- The shaft on which the toothed sector of a small pressure gauge swings.
- Two brass plates, each 0.8 mm thick and 4.0 apart, carry it in 1.3 mm holes.
- Counting from the back plate's inner face, the sector occupies 0.7 to 1.9 mm. It is brass, with a 2.0 mm hole, and must neither slip nor tilt on the shaft.
- Motion: 42° over the gauge's range, 48° at most, many times a day, without oil. Forces are a few newtons.
- It must turn freely, with little end play, and not stand out beyond the plates.
- Assembly on a small hand press; 50,000 a year.

Dry pivots in brass call for a harder, rustproof shaft, so this is free-machining stainless steel, turned complete from bar.

A 3 mm collar, 0.7 mm high, sets the sector's level and gives it a square face against tilting. Above it a seat of 2.03 mm takes the 2.0 mm hole with 0.03 mm of interference, enough to drive a part loaded by a few newtons. The seat is 1.4 mm long, slightly more than the sector is thick. The shaft then tapers to 1.8 mm, which leads the sector on before it meets the tight part.

The pivots are 1.2 mm, with 0.1 mm of play in their holes. The shoulders stand 3.9 mm apart between plates at 4.0 mm, so end play is 0.1 mm. Each pivot ends 0.1 mm short of its plate's outer face.

The part in build123d (millimetres):

```python
"""Sector arbor."""

from build123d import *

BLOCK_Z = 56
TIGHT = 0.03
BRASS_T = 0.8
PILLAR_L = 4
PIVOT_D = 1.2
ARBOR_D = 2
SECTOR_Z = 57.5


def profile(points, plane=Plane.XZ):
    """A closed outline; a third number rounds that corner."""
    with BuildSketch(plane) as sketch:
        Polygon(*[p[:2] for p in points], align=None)
        for x, y, radius in (p for p in points if len(p) == 3):
            fillet(sketch.vertices().sort_by_distance((x, y, 0))[0], radius)
    return sketch.sketch


BACK_Z = BLOCK_Z + BRASS_T
SEAT_LEVEL = SECTOR_Z - BACK_Z
SECTOR_ARBOR = [(PIVOT_D / 2, PILLAR_L + 0.7), (PIVOT_D / 2, PILLAR_L - 0.1), (0.9, PILLAR_L - 0.1), (0.9, SEAT_LEVEL + 1.8), ((ARBOR_D + TIGHT) / 2, SEAT_LEVEL + 1.4),
                ((ARBOR_D + TIGHT) / 2, SEAT_LEVEL), (1.5, SEAT_LEVEL), (1.5, 0), (PIVOT_D / 2, 0), (PIVOT_D / 2, -0.7)]
outline = SECTOR_ARBOR

with BuildPart() as piece:
    revolve(profile([(0, outline[0][1]), *outline, (0, outline[-1][1])]))

result = piece.part
```
